The lumbar cushion of a back-worn support has a soft cover that comes off for washing. Hook tape holds its rim; a tab at the upper right corner must stop the edge from peeling away.

What the tab meets, measured from the centre of a press stud in the cover:
- The stud's cap is 13 mm across and its post 4 mm. Closed, it holds the tab 2 mm off the cover.
- Above the stud the cover's face turns forward over an edge rounded to 16 mm.
- The pad in front of the cover, next to the wearer, has its upper edge 41 mm above the stud. That edge is 5 mm thick and starts 23.4 mm in front of the cover's face at the stud, which is turned 21° outward from the pad's. The tab is sewn there for good.

It is opened by hand, daily at worst, and sees sweat and washing. The load is a light pull. One is needed for each product, 300 a year.

A tab that is sewn at one end and snapped at the other has to bend freely, so it is coated fabric, 1.5 mm thick. The coating keeps the cut edge and the stud's hole from fraying.

Round the 4 mm hole the tab is a disc of radius 17. That leaves 10.5 mm of fabric outside the 13 mm cap, enough to grip with two fingers. From there it tapers to 16 mm at the sewn end, which is set 4 mm to one side.

It runs flat for about 24 mm. Then it turns 87° over the cover's edge, its middle layer on a radius of 18 mm, which follows the 16 mm edge with the stud's 2 mm of lift. The last 13 to 19 mm run forward past the cover's side to the pad's edge, where the tab arrives 21° askew. An end cut square at 65 mm would lap the 5 mm edge fully at the outer corner, by 2.6 mm in the middle and not at all at the corner nearer the spine, too little for the seam. So the end is cut aslant, with the outer corner 64.7 mm and the inner one 70.7 mm along the tab from the stud's centre; but for the 3 mm rounds at its corners, it covers the pad's edge over its whole width. The flat is cut in one pass and needs no forming; the seam and the stud hold the bend.

The part in CadQuery (millimetres):

```python
"""Snap tab right. The origin is the stud's centre, halfway through the fabric; X runs up the cover to the sewn end, Y toward the spine and Z away from the cover."""

import math
import cadquery as cq

PILLOW_SAG = 4
PILLOW_ROUND = 16
PILLOW_H = 224
PAD = [(0, 230, 230), (114, 82, 50), (138, 166, 29), (60, 197, 28)]  # the pad's outline in the flat: its right half, as circles (x, y, r)
TAB_AT, TAB_R, TAB_T, TAB_LEAN, TAB_LENGTH = (72, 184), 17, 1.5, -11, 62.5
TAB_SLANT = 21.3  # the cover's face at the stud is turned so far from the pad's, and the sewn end is cut to suit
SNAP_LIFT = 2
SNAP_POST_D = 4
FAR = 400


def sin(angle):
    return math.sin(math.radians(angle))


def cos(angle):
    return math.cos(math.radians(angle))


def polar(radius, angle, centre=(0, 0)):
    return (centre[0] + radius * cos(angle), centre[1] + radius * sin(angle))


def bearing_of(start, end):
    return math.degrees(math.atan2(end[1] - start[1], end[0] - start[0]))


def belt(circles):
    """The straight runs of a belt that goes anticlockwise round circles (x, y, r)."""
    runs = []
    for a, b in zip(circles, circles[1:] + circles[:1]):
        way = bearing_of(a, b) - math.degrees(math.asin((b[2] - a[2]) / math.dist(a[:2], b[:2])))
        runs.append((polar(a[2], way - 90, a), polar(b[2], way - 90, b)))
    return runs


def across(run, x):
    """Where a straight run is in Y at x."""
    (x0, y0), (x1, y1) = run
    return y0 + (y1 - y0) * (x - x0) / (x1 - x0)


def tab_fold():
    """The tab turns over the cover's edge, and ends level on the pad's."""
    radius = PILLOW_ROUND + SNAP_LIFT
    lean = math.degrees(math.atan(4 * PILLOW_SAG * (2 * TAB_AT[1] / PILLOW_H - 1) / PILLOW_H))
    face_y = TAB_AT[1] + (SNAP_LIFT + TAB_T / 2) * sin(lean)
    top = PAD[-1][1] + PAD[-1][2] + TAB_T / 2
    start = (top - face_y - radius * (1 - sin(lean))) / cos(lean)
    return start, 90 - lean, radius


# The sewn end is cut aslant, and so ends along the pad's front edge.
slant = 10 * sin(TAB_SLANT) / cos(TAB_SLANT)
lower, sewn, upper = belt([(0, 0, TAB_R), (TAB_LENGTH, -TAB_LEAN - 12, 3), (TAB_LENGTH + slant, -TAB_LEAN - 2, 3)])

flat = (
    cq.Workplane("XY", origin=(0, 0, -TAB_T / 2))
    .moveTo(*lower[0])
    .lineTo(*lower[1])
    .tangentArcPoint(sewn[0], relative=False)
    .lineTo(*sewn[1])
    .tangentArcPoint(upper[0], relative=False)
    .lineTo(*upper[1])
    .tangentArcPoint(lower[0], relative=False)
    .close()
    .moveTo(0, 0)
    .circle(SNAP_POST_D / 2)
    .extrude(TAB_T)
)

start, angle, radius = tab_fold()
length = radius * math.radians(angle)
axis = (start, 0, -radius), (start, 1, -radius)

# The flat parts on either side of the fold
stud_end = flat.intersect(cq.Workplane("YZ", origin=(start, 0, 0)).rect(FAR, FAR).extrude(-FAR))
sewn_end = (
    flat.intersect(cq.Workplane("YZ", origin=(start + length, 0, 0)).rect(FAR, FAR).extrude(FAR))
    .translate((-length, 0, 0))
    .rotate(*axis, angle)
)

# The fold, through sections that widen or narrow with the tab
count = 6 + int(length / radius * 4)
sections = []
for k in range(count + 1):
    part = (1 - cos(180 * k / count)) / 2
    low, high = (across(run, start + length * part) for run in (lower, upper))
    corners = [(start, low, -TAB_T / 2), (start, high, -TAB_T / 2), (start, high, TAB_T / 2), (start, low, TAB_T / 2)]
    section = cq.Wire.makePolygon([cq.Vector(*corner) for corner in corners], close=True)
    sections.append(section.rotate(cq.Vector(*axis[0]), cq.Vector(*axis[1]), angle * part))
bend = cq.Workplane(obj=cq.Solid.makeLoft(sections))

result = stud_end.union(bend, tol=1e-3).union(sewn_end, tol=1e-3)
```
